Two sintered steel gears in a curtain motor turn on fixed steel pins. Steel on steel would wear, so each gear needs a bearing between it and its pin.

- Pin: 2.5 mm, plain steel, not hardened.
- Gear bores: 3.5 mm, ground. One gear is 7.3 mm long, the other 8.8 mm. The same part must serve both and stand out of neither, as other faces run 0.1 mm away.
- It turns with the gear.
- Worst radial load: 170 N at 317 rpm on the longer gear, 80 N at 663 rpm on the shorter one.
- Greased once for life; 14,600 runs of about 7 s.
- 100,000 a year.

The space between pin and gear is half a millimetre, too thin for a rolling bearing, so this is a plain bush. Phosphor bronze takes the pressure and, with grease, runs well on a plain steel pin.

It is 7 mm long, just short of the 7.3 mm gear, so it fits both without standing out. The worst mean pressure is 170 / (2.5 x 7) = 9.7 MPa at a sliding speed of 0.04 m/s, which is modest for greased bronze.

The outside is 3.52 mm, a 0.02 mm press in the gear, so the sliding stays at the pin. The bore is 2.55 mm. That leaves 0.05 mm of play, of which the press takes up a little. One end tapers by 0.15 mm a side over 0.3 mm to start it in the gear.

Bore and outside are cut in one chucking from bar, so the thin wall is even and the gear runs true.

CAD program (FreeCAD, mm):

```python
"""Gear bush."""

import FreeCAD as App
import Part
from FreeCAD import Vector

BUSH_SEAT, BUSH_GRIP, BUSH_BORE, BUSH_L = 3.5, 0.02, 2.55, 7  # in the two steel compound gears


def turned(profile):
    """Revolves (radius, z) corners about z."""
    points = [Vector(r, 0, z) for r, z in profile]
    face = Part.Face(Part.makePolygon(points + points[:1]))
    return face.revolve(Vector(0, 0, 0), Vector(0, 0, 1), 360)


BUSH_R = (BUSH_SEAT + BUSH_GRIP) / 2
BUSH_PROFILE = [(BUSH_R - 0.15, BUSH_L), (BUSH_R, BUSH_L - 0.3), (BUSH_R, 0)]

bush = turned([(BUSH_BORE / 2, BUSH_L), *BUSH_PROFILE, (BUSH_BORE / 2, 0)])

result = bush
Part.show(result)
```
